The front axle beam of an indoor robot rocks on a fixed steel pin, 15.94 mm in diameter. I need the plain bearing for each end of its pivot block.

Measure along the pin from the beam's middle. The aluminium block ends at ±41.5 mm and has a 20 mm bore right through, with 0.5 mm chamfers at its mouths. The beam's wall stands at 45 to 48 mm, with a 25 mm hole round the pin. The fixed steel cheeks begin at ±51.3 mm.

The beam swings ±2°, slowly. If both wheels hit a step, I estimate 2,200 N along the pin, which has to reach the cheek. It acts at the wheel axles, 162 mm below the pin, so each end also carries about 5,000 N across the pin. The air is damp. We need 200 a year.

The bearing has two jobs: to carry the pin, and to pass end thrust to the cheek. One flanged bush does both. I turn it from phosphor bronze bar, which runs well on steel at slow swings if it is greased. Grease the bore and the collar's face at assembly; that also keeps the damp off the pin.

The shank is 20.03 mm in diameter for the 20 mm bore, so it is a press fit, and it reaches 20 mm into the block. The 16 mm bore leaves 0.03 mm all round the pin before pressing closes it a little.

The collar is 24 mm across, so it passes the 25 mm hole in the beam's wall. It is 9.5 mm long and ends at 51.0 mm, 0.3 mm short of the cheek.

Across the pin, 5,000 N on 16 × 29.5 mm is 10.6 MPa. End thrust on the collar's face is 2,200 / 225 mm² = 9.8 MPa. Both are low for bronze. A 0.5 mm chamfer at the shank's end starts it in the bore, and another at the collar leads in the pin.

CAD program (FreeCAD, mm):

```python
"""Pivot bush. z = 0 is the block's end face, 41.5 mm from the beam's middle; z runs outward along the pin."""

import FreeCAD as App
import Part
from FreeCAD import Vector

PIVOT_D = 16
BUSH_D = 20
BLOCK_L = 83
CHEEK_GAP = 51.3


def circle_at(shape, radius, z):
    """The circular edges of this radius at height z."""
    return [
        e for e in shape.Edges
        if isinstance(e.Curve, Part.Circle)
        and abs(e.Curve.Radius - radius) < 1e-4
        and abs(e.Curve.Center.z - z) < 1e-4
    ]


r, bore, collar = BUSH_D / 2 + 0.015, PIVOT_D / 2, CHEEK_GAP - 0.3 - BLOCK_L / 2

bush = Part.makeCylinder(r, 20, Vector(0, 0, -20))
bush = bush.fuse(Part.makeCylinder(12, collar))
bush = bush.cut(Part.makeCylinder(bore, collar + 22, Vector(0, 0, -21))).removeSplitter()

result = bush.makeChamfer(0.5, circle_at(bush, r, -20) + circle_at(bush, bore, collar))
Part.show(result)
```
